People will lean on this one. It carries the tablet from which a stylist runs a photo studio, and it reaches out from a mounting pad on a pillar.

Datum: the centre of the pad's front face, which leans back 4.2° from upright.

- The tablet turns about a vertical axis 190 mm away, in a horizontal direction 20° from straight ahead, toward the runway.
- Its 12 mm spindle runs in two flanged plastic bushes, 16 mm outside and 8 mm long, pressed in from above and below.
- Two stop screws turn with the tablet. Their heads must meet flat sides 20 mm either side of the arm's centre line. Between the stops they swing round the arm's end, with their inner edges 29 mm from the axis.
- The pad has a cable hole whose upper edge lies 15 mm below its centre.

Worst load: 150 N straight down, up to 198 mm beyond the axis. 40 a year, indoors.

The stops ask for flat sides 40 mm apart, so 40 × 20 mm flat bar in 6061 aluminium already has the right faces. It is sawn to length, and one end is mitred to the pad's 4.2° lean and the 20° skew, so that it closes on the pad for welding.

The hand's load acts 388 mm from the root. That is 150 × 388 = 58 N m, and the bar laid flat has 40 × 20² / 6 = 2,670 mm³, so the stress is 22 MPa. Welding softens 6061 to a yield of roughly 115 MPa, which still leaves a factor of five.

The 20 mm height holds both 8 mm bushes with 4 mm between them, and at the pad it clears the cable hole by about 5 mm. Their 16 mm seat is bored straight through in one pass, so the bushes line up, with a lead-in at each end for pressing. The bar ends 20 mm past the axis, which puts its corners 28.3 mm out: they pass inside the stop screws' heads by 0.7 mm, so it must not be sawn longer.

The model, in build123d:

```python
"""Swivel arm. The origin lies on the tablet's axis, in the arm's top face: 190 mm out from
the centre of the pad's front face and 10 mm above it. x points away from the pad, z up."""

import math
from functools import cache
from build123d import *

def sin(angle):
    return math.sin(math.radians(angle))


def cos(angle):
    return math.cos(math.radians(angle))


Z = Vector(0, 0, 1)
SIDES = (1, -1)  # right, left
SKIN = 2  # sheet of skins and housings
PILLAR_X, PILLAR_Y, PILLAR_FOOT, PILLAR_TOP = 835, 2510, 85, 2385
PILLAR_LEAN = 168
MOUNT_AT = (87, 1090)
PAD_T = 6
ARM_W, ARM_T, ARM_TIP = 40, 20, 20
SWIVEL_ARM = 190
SWIVEL_SKEW = 20
SWIVEL_BUSH = (16, 8, 12.2)


def aim(point, way):
    """A place whose z points that way: a screw's head lies on this side."""
    return Plane(origin=Vector(point), z_dir=Vector(way)).location


def seen(frame, places):
    """Those places in the frame's own coordinates."""
    return [frame.inverse() * p for p in places]


def block(xs, ys, zs, mode=Mode.ADD):
    with Locations((sum(xs) / 2, sum(ys) / 2, sum(zs) / 2)):
        Box(*(abs(b - a) for a, b in (xs, ys, zs)), mode=mode)


def seat(d, depth, lead=0.4):
    """A bore from z = 0, with a lead-in."""
    lead_z = math.copysign(lead, depth)
    add(revolved([(0, 0), (d / 2 + lead, 0), (d / 2, lead_z), (d / 2, depth), (0, depth)]), mode=Mode.SUBTRACT)


def revolved(profile):
    """A solid of revolution about z from (radius, z) corners."""
    return Solid.revolve(Face(Wire.make_polygon([(r, 0, z) for r, z in profile])), 360, Axis.Z)


def mitre(frame, *places):
    """Saws off what lies above those places."""
    for place in seen(frame, places):
        split(bisect_by=Plane(place), keep=Keep.BOTTOM)


def pillar_front(z):
    return PILLAR_LEAN * (z - PILLAR_FOOT) / (PILLAR_TOP - PILLAR_FOOT)


FRONT_LEAN = math.degrees(math.atan(PILLAR_LEAN / (PILLAR_TOP - PILLAR_FOOT)))
MOUNTS = [Pos(s * (PILLAR_X + MOUNT_AT[0]), PILLAR_Y + pillar_front(MOUNT_AT[1]), MOUNT_AT[1]) * Rot(90 - FRONT_LEAN, 0, 0) * Pos(0, 0, -SKIN) for s in SIDES]
SWIVEL_ROOT = (MOUNTS[1] * Pos(0, 0, PAD_T)).position
SWIVEL_WAY = Vector(sin(SWIVEL_SKEW), -cos(SWIVEL_SKEW), 0)
SWIVEL = Plane(SWIVEL_ROOT + SWIVEL_WAY * SWIVEL_ARM + Z * 10, SWIVEL_WAY, Z).location


@cache
def make_swivel_arm():
    with BuildPart() as arm:
        block((-SWIVEL_ARM - 20, ARM_TIP), (-ARM_W / 2, ARM_W / 2), (-ARM_T, 0))
        mitre(SWIVEL, MOUNTS[1] * aim((0, 0, PAD_T), -Z))
        seat(SWIVEL_BUSH[0], -ARM_T)
        with Locations((0, 0, -ARM_T)):
            seat(SWIVEL_BUSH[0], ARM_T / 2)
    return arm.part


result = make_swivel_arm()
```
